Design the sleeve that holds an engraving spindle's bearings. It is gripped in a split clamp with a 25.4 mm bore, 22 mm long. Datum: the clamp's lower face, up positive.

- A 12 mm spindle turns at 18,000 rpm in two 6801 bearings (12 × 21 × 5 mm). Two spacers lie between them. The one on the spindle sets their distance and holds the upper bearing in its place; the one in the sleeve (20.8 mm across) is 0.3 mm shorter, so that the wave washer preloads the bearings. A slinger on the spindle, 17.5 mm across, sits at the sleeve's lower end and should shut out chips.
- Above the upper bearing come a wave washer and a nut with an M22 × 1 thread. The nut is set by feel and must then be locked from the side, on its plain 20.8 mm part.
- Below the clamp, a depth dial runs on the sleeve with 40 threads an inch, 25 mm nominal. It passes up to 42 N of nose force.
- Room: 34 mm diameter above and below the clamp. Above it only the rear half is walled; the front, toward -Y, is open for screw heads and a key. The flange of the spindle's pulley begins at 45 mm.

The clamp must not disturb the bearings. 60 a year.

With a 21 mm bearing inside a 25.4 mm clamp, the wall is only 2.2 mm, and the clamp will squeeze it. So no bearing sits there: one lies 7 to 12 mm below the clamp's lower face and the other at 27.5 to 32.5 mm, above the clamp. That also sets them 39.5 mm apart, which steadies the spindle.

Above the clamp the sleeve grows to a 32 mm flange, up to 42 mm. It rests on the clamp and gives wall for the M22 × 1 thread and two M3 lock screws. Below, the dial's thread runs from -14 to -2 mm and ends in a relief.

At the bottom a 2 mm lip with an 18 mm hole carries the lower bearing. It leaves 0.25 mm around the slinger, too little for most chips.

I turn it from stainless 303. The outside is cut first, then both bearing seats are bored in one holding so that they line up.

The model, in FreeCAD:

```python
"""Quill. The clamp's lower face, from which the brief counts heights, is at z = 30 here."""

import math
import FreeCAD as App
import Part
from FreeCAD import Vector

INCH = 25.4
UP = Vector(0, 0, 1)
CAP_Z = (30, 52)
QUILL_D, QUILL_Z, QUILL_FLANGE_D = INCH, (16, 72), 32
QUILL_LOCKS, QUILL_LOCK_Z = (203, 238), 65.5
SPINDLE_BEARING_D = 21
SPINDLE_BEARING_Z = (18, 57.5)  # one below the clamp and one above it
QUILL_BORE = SPINDLE_BEARING_D + 0.01
QUILL_LIP = 18
QUILL_NUT_D = 22
DIAL_THREAD = 25


def polar(r, angle, z=0):
    return Vector(r * math.cos(math.radians(angle)), r * math.sin(math.radians(angle)), z)


def turned(*profile):
    """A body of revolution about z through (diameter, z)."""
    points = [Vector(d / 2, 0, z) for d, z in profile]
    face = Part.Face(Part.makePolygon(points + points[:1]))
    return face.revolve(Vector(0, 0, 0), UP, 360)


def drilled(body, point, out, d, depth):
    """The body with a hole into a face that looks along out."""
    return body.cut(Part.makeCylinder(d / 2, depth, point, out * -1))


bottom, top = QUILL_Z
quill = turned((0, bottom), (DIAL_THREAD - 0.8, bottom), (DIAL_THREAD, bottom + 0.4), (DIAL_THREAD, CAP_Z[0] - 2), (DIAL_THREAD - 1, CAP_Z[0] - 2),
               (DIAL_THREAD - 1, CAP_Z[0]), (QUILL_D, CAP_Z[0]), (QUILL_D, CAP_Z[1]), (QUILL_FLANGE_D, CAP_Z[1]), (QUILL_FLANGE_D, top - 1),
               (QUILL_FLANGE_D - 2, top), (0, top))
quill = drilled(quill, Vector(0, 0, top), UP, QUILL_LIP, top - bottom)
quill = drilled(quill, Vector(0, 0, top), UP, QUILL_BORE, top - SPINDLE_BEARING_Z[0])
quill = drilled(quill, Vector(0, 0, top), UP, QUILL_NUT_D, 4.5)  # M22 x 1
for angle in QUILL_LOCKS:
    quill = drilled(quill, polar(QUILL_FLANGE_D / 2 + 1, angle, QUILL_LOCK_Z), polar(1, angle), 3, QUILL_FLANGE_D / 2 + 1)  # M3

result = quill
Part.show(result)
```
